Main case of the right-angle box in a gear motor, 20,000 a year. Datum: output axis; x along the worm, y up, z toward the cover. A 130 x 28 mm wheel turns at the origin and goes in before the worm. Its 80 mm bearing lies at z = -30 to -46, with a 72 mm seal outside it. The driven machine meets z = -57 on a 95 mm spigot with eight M8 on 115. The cover closes z = 40: 134 mm spigot, eight M8 on 147. The worm, 38 mm across, lies at y = 75. Its 62 mm bearings span x = 60 to 76 and -73 to -56. A flange closes x = 86 with a 62 mm spigot and four M6 on 74. Feet at y = -86 or 119 take M10 bolts at x ±60, z ±45; those at x = ±86 take them at y = -60 and 93, z ±45. A 62 mm cap, pressed in at x = -78.5 to -85.5, seals the worm's far end. A G3/8 filler plug seats at x = 41, y = 110. Worm thrust is up to 8 kN either way. It holds 0.7 litres of oil and is hosed down.

The case has openings on five sides and bosses on all of them, so at this volume I die cast it in A380 with four slides, then mill and bore the seats and joints. The cover's 134 mm bore lets the 130 mm wheel in.

The worm comes later and has to pass over the wheel, 8.7 mm above its place. The tunnel is therefore 59 mm high but only 42 mm wide, before draft. Both worm seats are bored 62 mm in bosses of 73 mm.

Nothing closes the far end firmly, so a circlip in a 65 mm groove takes the thrust there. Its ledge has about 300 mm² of area, and 8 kN gives 27 MPa. The flange takes the other direction.

Corner pads carry the 11 mm foot holes and stand proud of the rails between them, so the rails need no milling. Flats cut inside the top and bottom pads take the draft off, and the M10 washers sit square there. The end pads miss this: inside they are left as cast and lean 2°, which bends the bolts. They must be spotfaced from inside to x = ±77, 21 mm across, round all eight holes. Pockets and ribs keep the walls even.

CAD program (CadQuery, mm):

```python
"""Worm housing."""

from math import atan, copysign, cos, degrees, radians, sin, sqrt, tan
import cadquery as cq


def ring(circle, count, start=0):
    """Places evenly spaced on a circle of that diameter."""
    return [(circle / 2 * cos(a), circle / 2 * sin(a)) for a in (radians(start + k * 360 / count) for k in range(count))]


def polar(circle, count, start=0):
    """Places on a ring, each turned to look outward."""
    return [cq.Location((x, y, 0), (0, 0, 1), start + k * 360 / count) for k, (x, y) in enumerate(ring(circle, count, start))]


def both_sides(*places):
    return [(side * x, y) for x, y in places for side in (1, -1)]


def corners(x, y):
    return [(x, y), (-x, y), (-x, -y), (x, -y)]


def stepped(start, z, steps, end, lead=None, edge=0.5):
    """Turned outline: a face from diameter start at z, chamfered steps (diameter, to z), and a face to diameter end. The first may have a lead-in (rise, length)."""
    points = [(start / 2, z)]
    for d, to in steps:
        rise = d / 2 - points[-1][0]
        c, run = lead or [edge if abs(rise) > 2 * edge else abs(rise)] * 2
        points += [(d / 2 - copysign(c, rise), z), (d / 2, z + copysign(run, to - z)), (d / 2, to)]
        z, lead = to, None
    return list(dict.fromkeys((round(r, 4), round(h, 4)) for r, h in points + [(end / 2, z)]))


STOCK, BORE_STOCK = 0.5, 0.6  # on a cast face, on a cast diameter
SHIM = 0.5  # picked at assembly, to leave its shaft 0.05 to 0.1 of end float
PITCH = {3: 0.5, 4: 0.7, 5: 0.8, 6: 1, 8: 1.25, 16.66: 1.337, 20: 1.5}
BORE_LEAD = (0.8, 0.8 / tan(radians(30)))
BEARINGS = {6010: (50, 80, 16), 7305: (25, 62, 17), 7206: (30, 62, 16), 6004: (20, 42, 12), 6001: (12, 28, 8), 6202: (15, 35, 11), 637: (7, 26, 9)}
CENTRES, BELOW, ABOVE, HALF_LENGTH, HALF_WIDTH = 75, 86, 119, 86, 56
PAD, PAD_RISE, CORNER, RIM_INSIDE, SIDE_WALL, WINDOW = 45, 1.5, 6, 37, 80, 77
TOP_RISE, SET_BACK, RAIL_GROOVE, GROOVE_FLOOR = 2.5, 2, 10, 113  # the rails between the pads lie back from both faces, and the top ones are grooved
WINDOW_TOP, LEDGE, DECK, DECK_WIDTH, FIN_TOP, SIDE_FIN, WEB, DRUM, TUNNEL_WALL = 110, 32, 105, 58, 115, 36, 2, 146, 25
FOOT_HOLE, FOOT_X, FOOT_Z, SIDE_HOLES = 11, 60, 45, (-60, 93)
WASHER_SEAT, SEAT_FLOOR, SEAT_CUTTER = 20, 34, 9.525  # flats for the M10 washers of the foot bolts
FACE, SPIGOT, HUB_END, STAR, FACE_THREAD = 57, 95, 60, 137, 14
FACE_CIRCLE, COVER_CIRCLE, NOTCH_CIRCLE = 115, 147, 152
FACE_HOLES, COVER_SCREWS = ring(FACE_CIRCLE, 8), ring(COVER_CIRCLE, 8, 22.5)
JOINT, COVER_TOP, COVER_SPIGOT, COVER_ROOM, COVER_THREAD = 40, 48, 134, 162, 14
OUTPUT_SEAT = 30
OUTPUT_SHOULDER = 46
OUTPUT_SEAL = 72
OUTPUT_BORE = BEARINGS[6010][1]
WORM_BORE, WORM_BOSS, FAR_BEARING, NEAR_BEARING, CLIP_GROOVE, CLIP_WIDTH = 62, 73, -56, 60, 65, 2.15
BOSS_FLAT, FLAT_LEAN, FLAT_HEIGHT, FLATS = 37.3, 17, 23, [(-73, -53.5), (58, 75)]  # raised on the flanks of both bearing bosses
WORM_TAIL = FAR_BEARING - BEARINGS[7305][2]
CLIP_AT = WORM_TAIL - SHIM
PLUG_X, PLUG_SEAT, PLUG_THREAD, PLUG_BOSS = 41, 110, 16.66, 24  # G3/8
FLANGE_SCREWS, FLANGE_THREAD = ring(74, 4), 16
FLANGE_TAPS = [(CENTRES + y, z) for y, z in FLANGE_SCREWS]
TOP, BOTTOM = cq.Plane((0, ABOVE, 0), (1, 0, 0), (0, 1, 0)), cq.Plane((0, -BELOW, 0), (1, 0, 0), (0, -1, 0))
RIGHT, LEFT = cq.Plane((HALF_LENGTH, 0, 0), (0, 1, 0), (1, 0, 0)), cq.Plane((-HALF_LENGTH, 0, 0), (0, 1, 0), (-1, 0, 0))
BACK = cq.Plane((0, 0, 0), (1, 0, 0), (0, 0, -1))
WORM_ENDS = [(RIGHT, HALF_LENGTH - NEAR_BEARING), (LEFT, HALF_LENGTH + FAR_BEARING)]  # each with the depth of its bearing seat
FEET, SIDE_FEET = corners(FOOT_X, FOOT_Z), [(y, z) for z in (FOOT_Z, -FOOT_Z) for y in SIDE_HOLES]
PADS = [(TOP, FEET), (BOTTOM, FEET), (RIGHT, SIDE_FEET), (LEFT, SIDE_FEET)]
RECESSES = [(TOP, ABOVE - FIN_TOP), (BOTTOM, BELOW - SIDE_WALL), (RIGHT, HALF_LENGTH - SIDE_WALL), (LEFT, HALF_LENGTH - SIDE_WALL)]
OUTPUT_FACE = stepped(OUTPUT_SEAL - 4, HUB_END, [(SPIGOT - 0.02, FACE)], STAR + 4)


def lean(depth, inside=False):
    """How far a die-cast wall leans over its depth."""
    return sqrt(abs(depth)) / (5.8 if inside else 10)


def draft(depth, inside=False):
    return degrees(atan(lean(depth, inside) / abs(depth)))


def turned(outline):
    return cq.Workplane("XZ").polyline(outline).close().revolve(360, (0, 0, 0), (0, 1, 0))


def rod(d, z0, z1, d1=None):
    return turned([(0, z0), (d / 2, z0), ((d1 or d) / 2, z1), (0, z1)])


def boss(d, root, tip):
    """A cast boss, d across at its tip."""
    return rod(d, tip, root, d + 2 * lean(tip - root))


def core(d, mouth, floor):
    """A cast hole, d across at its mouth."""
    return rod(d, mouth, floor, d - 2 * lean(mouth - floor, True))


def skim(outline, way):
    """What the lathe takes off a casting, from the side way (+1 or -1)."""
    far = outline[0][1] + 3 * way
    return turned(outline + [(outline[-1][0], far), (outline[0][0], far)])


def drilled(d, depth):
    return turned([(0, 1), (d / 2, 1), (d / 2, -depth), (0, -depth - d / 2 / tan(radians(70)))])


def tap_drill(d):
    return round(d - PITCH[d] + 0.01, 1)


def drill_depth(d, depth):
    return depth + 1.6 * PITCH[d]


def tapped(d, depth):
    r, floor = tap_drill(d) / 2, -drill_depth(d, depth)
    return turned([(0, 1), (d / 2, 1), (d / 2, -depth), (r, -depth), (r, floor), (0, floor - r / tan(radians(70)))])


def lead_in(d, z, way):
    """Outline of the cone at the mouth z of a bore, which looks toward way (+1 or -1)."""
    return [(d / 2 + BORE_LEAD[0], z), (d / 2, z - way * BORE_LEAD[1])]


def mouth(d, z, way):
    outline = lead_in(d, z, way)
    return turned([(0, z), *outline, (0, outline[-1][1])])


def pilot(d, depth):
    """A cored lead for a drill of that size, which keeps its boss from being a lump."""
    return core(d - 0.3, STOCK, -depth)


def tap_pilot(d, depth):
    return pilot(tap_drill(d), drill_depth(d, depth))


def together(*features):
    """Several features on one workplane, to be added or cut at once."""
    return cq.Workplane().newObject([shape for feature in features for shape in feature.vals()])


def at(shape, places=((0, 0),), on=cq.Plane.XY(), z=0):
    """Copies of a shape at places on a plane, or at a height z over it."""
    return cq.Workplane().newObject([one.moved(cq.Location(on) * cq.Location((x, y, z))) for x, y in places for one in shape.vals()])


def around(shape, count, start=0):
    return together(*[shape.rotate((0, 0, 0), (0, 0, 1), start + k * 360 / count) for k in range(count)])


def drafted(sketch, z0, z1, inside=False):
    """A cast wall or pocket that has the sketch's outline at z0 and narrows toward z1."""
    depth = z1 - z0
    if depth > 0:
        return cq.Workplane(origin=(0, 0, z0)).placeSketch(sketch).extrude(depth, taper=draft(depth, inside))
    solids = []
    for face in sketch:
        outline = face.outerWire()
        floor = outline.offset2D(-lean(depth, inside), "intersection")[0]  # keeps sharp corners sharp
        solids.append(cq.Solid.makeLoft([outline.translate((0, 0, z0)), floor.translate((0, 0, z1))]))
    return cq.Workplane().newObject(solids)


def wedge(root, tip, height):
    """A rib or pad that tapers from one rectangle to another."""
    return cq.Workplane().rect(*root).workplane(offset=height).rect(*tip).loft(ruled=True)


def bent_slot(circle, width, angle, z):
    """Outline of a slot along an arc, at height z."""
    r, w, a = circle / 2, width / 2, radians(angle / 2)
    (x0, y0), (x1, y1) = [(q * cos(a), q * sin(a)) for q in (r + w, r - w)]
    x, y = r * cos(a) - w * sin(a), r * sin(a) + w * cos(a)  # tip of the round end
    return (
        cq.Workplane(origin=(0, 0, z))
        .moveTo(x0, -y0)
        .threePointArc((r + w, 0), (x0, y0))
        .threePointArc((x, y), (x1, y1))
        .threePointArc((r - w, 0), (x1, -y1))
        .threePointArc((x, -y), (x0, -y0))
        .close()
        .val()
    )


def bent_groove(circle, width, angle, z0, z1):
    """A cast groove along an arc, that wide at z0 and narrower at z1."""
    floor = width - 2 * lean(z1 - z0, True)
    return cq.Workplane(obj=cq.Solid.makeLoft([bent_slot(circle, width, angle, z0), bent_slot(circle, floor, angle, z1)]))


def panel(length, width, corner):
    return cq.Sketch().rect(length, width).vertices().fillet(corner).reset()


def output_boss():
    """The scalloped mounting face with its spigot, at the back; the cover carries the same on its side."""
    star = (
        cq.Sketch()
        .circle(STAR / 2 + 0.3)
        .push(polar(NOTCH_CIRCLE, 8, 22.5))
        .circle(14.7, mode="s")
        .reset()
        .clean()
        .vertices()
        .filter(lambda v: abs(v.Center().y) > 1)
        .fillet(2.5)
        .reset()
    )
    return together(drafted(star, COVER_TOP, FACE + STOCK), boss(SPIGOT + BORE_STOCK, FACE, HUB_END + STOCK))


def output_cores(wall):
    """Pockets in the mounting face, the groove in its spigot, the bearing seat and the pockets round it."""
    outer = cq.Sketch().polygon([(0, 0), *ring(2 * STAR, 16)[:2], (0, 0)]).circle(STAR / 2 - 3, mode="i")
    for circle, r in ((0, 50), (NOTCH_CIRCLE, 18), (108, 4.4)):
        outer = outer.push(polar(circle, 1, 22.5)).circle(r, mode="s")
    outer = outer.reset().rect(2 * STAR, 14.5, mode="s").clean().vertices().fillet(1).reset()
    inner = (
        cq.Sketch()
        .circle(wall)
        .push(polar(FACE_CIRCLE + 12, 8))
        .slot(12, 12, mode="s")
        .reset()
        .clean()
        .vertices()
        .filter(lambda v: v.Center().Length > wall - 0.01)
        .fillet(1.5)
        .reset()
    )
    pocket = at(drafted(outer, -FACE - STOCK, -COVER_TOP - 1.5, True), on=BACK)
    inside, floor = OUTPUT_SEAT - STOCK, COVER_TOP - 2
    hollow = drafted(inner, inside, floor, True).union(core(2 * wall + 0.2, inside, JOINT - 2)).cut(boss(88, floor, inside))
    return together(
        around(pocket, 8),
        around(pocket.mirror("XZ"), 8),
        hollow,
        at(core(5, floor, FACE - 4), ring(95, 16)),
        at(tap_pilot(8, FACE_THREAD), FACE_HOLES, z=FACE),
        around(bent_groove(81, 3.5, 81, HUB_END + STOCK, COVER_TOP + 1), 4, 45),
        core(BEARINGS[6010][1] - BORE_STOCK, inside, OUTPUT_SHOULDER - STOCK),
        core(OUTPUT_SEAL - BORE_STOCK, HUB_END + STOCK, OUTPUT_SHOULDER - STOCK),
    )


def set_backs():
    """What lies between the corner pads, before the rails."""
    across, upright = 2 * (HALF_LENGTH - PAD), ABOVE + BELOW - 2 * PAD
    return together(*[at(wedge(size, (size[0] - 1.5, size[1] - 1.5), -SET_BACK), [(0, (ABOVE - BELOW) / 2)], z=HALF_WIDTH)
                      for size in ((across, 400), (400, upright))])


def boss_flat(x0, x1):
    """A low flat on the flank of a bearing boss, from the worm's axis upward."""
    block = at(drafted(panel(x1 - x0 + 1.6, FLAT_HEIGHT + 1.6, 2.5), TUNNEL_WALL, BOSS_FLAT + 3, True), [((x0 + x1) / 2, CENTRES + FLAT_HEIGHT / 2 - 1.5)])
    flat = cq.Plane((0, CENTRES, 0), (1, 0, 0), (0, sin(radians(FLAT_LEAN)), cos(radians(FLAT_LEAN))))
    return block.cut(cq.Workplane(flat).workplane(offset=BOSS_FLAT).rect(200, 100).extrude(20))


def housing_half():
    """The front half of the worm housing, as far as the back is its mirror image."""
    height, deck = ABOVE + BELOW, DECK - ABOVE
    drum = (
        cq.Sketch()
        .circle(DRUM / 2)
        .rect(2 * WINDOW + 4, 72)
        .push([(0, -WINDOW / 2)])
        .rect(72, WINDOW + 4)
        .push(COVER_SCREWS[1:3])
        .circle(8)
        .push(ring(DRUM - 4, 4, 45)[:2])
        .circle(4.5)
        .reset()
        .clean()
        .vertices()
        .filter(lambda v: abs(v.Center().Length - DRUM / 2) < 0.01)
        .fillet(2)
        .reset()
    )
    outline = (
        cq.Sketch()
        .push([(0, (PAD_RISE - TOP_RISE) / 2)])
        .rect(2 * (HALF_LENGTH - PAD_RISE), height - PAD_RISE - TOP_RISE)
        .push(corners((2 * HALF_LENGTH + STOCK - PAD) / 2, (height + STOCK - PAD) / 2))
        .rect(PAD + STOCK, PAD + STOCK)
        .push(corners(HALF_LENGTH + STOCK, height / 2 + STOCK))
        .regularPolygon(CORNER, 4, mode="s")
        .reset()
        .clean()
    )
    recess = wedge((300, 2 * RIM_INSIDE - 1), (300, 2 * RIM_INSIDE + 0.2), 8)
    pockets = together(
        *[at(recess, on=side, z=-depth) for side, depth in RECESSES],
        set_backs(),
        at(drafted(panel(2 * (HALF_LENGTH - PAD) - 1, RAIL_GROOVE, 2), 0, GROOVE_FLOOR - ABOVE, True), [(0, -(RIM_INSIDE + HALF_WIDTH - SET_BACK) / 2)], TOP),
        at(drafted(panel(2 * WINDOW, WINDOW_TOP + WINDOW, 4), HALF_WIDTH, LEDGE, True), [(0, (WINDOW_TOP - WINDOW) / 2)]),
        at(drafted(panel(2 * WINDOW - 3, DECK + WINDOW - 6, 3), LEDGE, WEB, True), [(0, (DECK - WINDOW - 3) / 2)]),
        at(drafted(panel(125, DECK_WIDTH, 2), FIN_TOP - DECK, 0, True), on=TOP, z=deck),
        at(drafted(panel(10, DECK_WIDTH, 2), FIN_TOP - DECK, 0, True), both_sides((72, 0)), TOP, deck),
    )
    walls = together(
        at(wedge((2 * WINDOW, 74), (2 * WINDOW, 72), TUNNEL_WALL), [(0, 66.5)]),
        drafted(drum, 0, JOINT + STOCK, True),
        at(wedge((76, 3.8), (73, 2.4), SIDE_FIN - TUNNEL_WALL), [(0, 82), (0, 91.5)], z=TUNNEL_WALL),
        at(wedge((56, 4), (54, 2.5), 9), both_sides((37, -18)), TOP, deck),
        *[boss_flat(*ends) for ends in FLATS],
    )
    return cq.Workplane(origin=(0, (ABOVE - BELOW) / 2, 0)).placeSketch(outline).extrude(HALF_WIDTH).cut(pockets).union(walls)


def worm_rooms():
    """What the slide at each end leaves free: the bearing seat and half of the tunnel."""
    section = cq.Sketch().circle(WORM_BORE / 2 - 1.5).rect(WORM_BORE, 42, mode="i").clean()
    return together(*[
        at(core(WORM_BORE - BORE_STOCK, STOCK, -depth - 2).union(at(drafted(section, depth + 2, HALF_LENGTH, True), on=BACK)), [(CENTRES, 0)], side)
        for side, depth in WORM_ENDS
    ])


def bearing_boss(depth):
    r = WORM_BOSS / 2
    return turned([(0, -depth - 6), (23, -depth - 6), (r - 1.2, -depth - 5.2), (r, -depth - 4), (r, -6), (r - 0.4, STOCK), (0, STOCK)])


def thinning(side, reach, lugs=()):
    """A pocket that keeps the drum's wall even, and reaches so far toward the worm."""
    pocket = (
        cq.Sketch()
        .push([(0, -8)])
        .rect(64, 55)
        .reset()
        .rect(40, 71)
        .clean()
        .vertices()
        .fillet(2)
        .reset()
        .push([(reach / 2, 0)])
        .rect(reach, 44)
        .clean()
    )
    for place, d in [((CENTRES, 0), WORM_BOSS), *[(lug, 12) for lug in lugs]]:
        pocket = pocket.push([place]).circle(d / 2 + 0.2, mode="s")
    pocket = pocket.reset().clean()
    room = drafted(pocket, -5, -35, True).union(drafted(panel(62, 70, 3), -5, -10, True))
    return at(room, on=side).cut(rod(DRUM - 5, -HALF_WIDTH, HALF_WIDTH))


def worm_housing_casting():
    flange_lug = turned([(0, -22), (4, -21), (6, -19), (6, -6), (5.6, STOCK), (0, STOCK)])
    pad = (
        panel(33, 11.5, 1)
        .circle(8.3, mode="s")
        .clean()
        .vertices()
        .filter(lambda v: abs(v.Center().x) < 8)
        .fillet(1)
        .reset()
    )
    pad_pockets = drafted(pad, STOCK, -5.5, True)
    half, lugs = housing_half(), at(flange_lug, FLANGE_TAPS, RIGHT)
    bosses = together(
        at(wedge((88, 4), (86, 2.5), 9), [(-21, 0)], TOP, DECK - ABOVE),
        at(wedge((127, 26), (127, 12), 2.5), on=TOP, z=DECK - ABOVE),  # a ridge over the tunnel
        at(boss(PLUG_BOSS - 1, DECK - ABOVE, PLUG_SEAT + STOCK - ABOVE), [(PLUG_X, 0)], TOP),
        *[at(bearing_boss(depth), [(CENTRES, 0)], side) for side, depth in WORM_ENDS],
        lugs,
        at(together(boss(STAR + 0.8, JOINT, COVER_TOP), output_boss()), on=BACK),
    )
    cores = together(
        core(COVER_ROOM + 2, HALF_WIDTH, JOINT + STOCK),
        core(COVER_SPIGOT - BORE_STOCK, JOINT + STOCK, STOCK - OUTPUT_SEAT),
        at(output_cores(64.8), on=BACK),
        worm_rooms(),
        thinning(RIGHT, 48, FLANGE_TAPS),
        thinning(RIGHT, 48).mirror("YZ"),
        thinning(BOTTOM, 10),
        at(tap_pilot(8, COVER_THREAD), COVER_SCREWS[5:7], BACK, JOINT),
        at(tap_pilot(8, COVER_THREAD), COVER_SCREWS, z=JOINT),
        at(tap_pilot(6, FLANGE_THREAD), FLANGE_TAPS, RIGHT),
        at(pilot(tap_drill(6), 26), [FLANGE_TAPS[2]], RIGHT),
        at(pilot(15, 7), [(PLUG_X, 0)], TOP, PLUG_SEAT - ABOVE),
        *[at(pilot(FOOT_HOLE, 7), feet, side) for side, feet in PADS],
        *[at(pad_pockets, [(x, z + copysign(0.5, z)) for x, z in feet], side).cut(lugs) for side, feet in PADS],
    )
    return half.union(half.mirror("XY")).union(bosses).cut(cores)


def washer_seats():
    """Paths of the cutter that takes the draft off the inside of the top and bottom pads."""
    inset = SEAT_CUTTER / 2 - 0.3
    return both_sides((FOOT_X, WINDOW_TOP - inset), (FOOT_X, inset - WINDOW))


part = worm_housing_casting()
for side in (1, -1):
    seats = (
        cq.Workplane(origin=(0, 0, side * SEAT_FLOOR))
        .pushPoints(washer_seats())
        .slot2D(WASHER_SEAT + SEAT_CUTTER, SEAT_CUTTER)
        .extrude(side * (HALF_WIDTH - SEAT_FLOOR))
    )
    part = part.cut(seats)
part = part.cut(together(mouth(OUTPUT_SEAL, -HUB_END, -1), *[at(mouth(WORM_BORE, 0, 1), [(CENTRES, 0)], side) for side in (RIGHT, LEFT)]))
part = part.cut(together(
    at(skim(OUTPUT_FACE, 1), on=BACK),
    at(tapped(8, FACE_THREAD), FACE_HOLES, BACK, FACE),
    rod(OUTPUT_BORE, 1 - OUTPUT_SEAT, -OUTPUT_SHOULDER),
    rod(OUTPUT_SEAL, -OUTPUT_SHOULDER, -HUB_END - 1),
    skim(stepped(COVER_ROOM, JOINT, [(COVER_SPIGOT, OUTPUT_SEAT - 1)], 0, BORE_LEAD), 1),
    at(tapped(8, COVER_THREAD), COVER_SCREWS, z=JOINT),
    *[at(rod(400, 0, 1), on=side) for side, _ in PADS],
    *[at(drilled(FOOT_HOLE, 11), feet, side) for side, feet in PADS],
    at(rod(WORM_BORE, 1, NEAR_BEARING - 1 - HALF_LENGTH), [(CENTRES, 0)], RIGHT),
    at(tapped(6, FLANGE_THREAD), FLANGE_TAPS, RIGHT),
    at(rod(WORM_BORE, 1, -FAR_BEARING - 1 - HALF_LENGTH), [(CENTRES, 0)], LEFT),
    at(rod(CLIP_GROOVE, 0, CLIP_WIDTH), [(CENTRES, 0)], LEFT, -CLIP_AT - HALF_LENGTH),  # DIN 472 groove
    at(rod(PLUG_BOSS, 0, 1).union(rod(PLUG_THREAD, 0, -14)), [(PLUG_X, 0)], TOP, PLUG_SEAT - ABOVE),
))

result = part
```
